- Function: seal and guide the lower end of a lift cylinder's rod in a honed 50 mm bore.
- Pressure is up to 190 bar, on the lower face only. The upper side is open to the oil tank, at air pressure.
- The rod is 40 mm in diameter and ends in a shoulder with an M12 x 1.5 stud, 17 mm long.
- The seal is a 40 x 50 x 6 U-cup; the guide is 9.5 x 1.5 mm tape.
- At the top of the stroke the piston stops against a gland with a 40.2 mm bore. The honed bore starts to flare 7 mm before the gland's face.
- At the bottom there is 34 mm between the rod's shoulder and the cylinder's floor.
- Quantity: 2,000 a year.

The top stop sets the layout. If the guide sat at the upper end, it would leave the honed bore each time the table is fully raised. So the last 7.3 mm are plain, and the guide's groove ends just inside the bore. Below it comes the U-cup's groove, 7 mm wide, 3 mm from the pressure face. Total length is 30 mm, which clears the floor.

The body is 49.8 mm in diameter, so it doesn't rub; the tape does the guiding. If someone keeps pumping at the top, 37 kN presses on the ring of face outside the gland's bore: about 70 MPa, easy for C45.

The M12 hole is blind, so oil can't leak along the thread. Grooves, thread and outside are turned in one set-up, which keeps them true to each other. It runs in oil and needs no coating.

CAD program (FreeCAD, mm):

```python
"""Piston."""

from math import radians, tan
import FreeCAD as App
import Part
from FreeCAD import Vector


def tip(d, angle=118):
    """The length of a drill's point."""
    return d / 2 / tan(radians(angle / 2))


FINE_PITCH = 1.5
RAM_THREAD = 12
PISTON_D, PISTON_L, PISTON_TAP, PISTON_DRILL = 49.8, 30, 19.5, 24
PISTON_SEAL = (40, 3, 7)
PISTON_GUIDE = (47, 13, 9.7)


def groove(root, start, width, mouth):
    """What a groove takes out of a shaft or bore of the diameter mouth."""
    base = Vector(0, 0, start)
    outer = Part.makeCylinder(max(root, mouth) / 2, width, base)
    inner = Part.makeCylinder(min(root, mouth) / 2, width, base)
    return outer.cut(inner)


def drilling(d, depth, angle=118):
    """A drilled hole with its point, from z = 0 downward."""
    length = tip(d, angle)
    bore = Part.makeCylinder(d / 2, depth, Vector(0, 0, -depth))
    point = Part.makeCone(0, d / 2, length, Vector(0, 0, -depth - length))
    return bore.fuse(point)


piston = Part.makeCylinder(PISTON_D / 2, PISTON_L)
rims = [e for e in piston.Edges if isinstance(e.Curve, Part.Circle)]
piston = piston.makeChamfer(1, rims)
piston = piston.cut(groove(*PISTON_SEAL, PISTON_D))
piston = piston.cut(groove(*PISTON_GUIDE, PISTON_D))

# M12 x 1.5
piston = piston.cut(
    drilling(RAM_THREAD - FINE_PITCH, PISTON_DRILL).translated(Vector(0, 0, PISTON_L))
)
piston = piston.cut(
    Part.makeCylinder(RAM_THREAD / 2, PISTON_TAP, Vector(0, 0, PISTON_L - PISTON_TAP))
)

result = piston.removeSplitter()
Part.show(result)
```
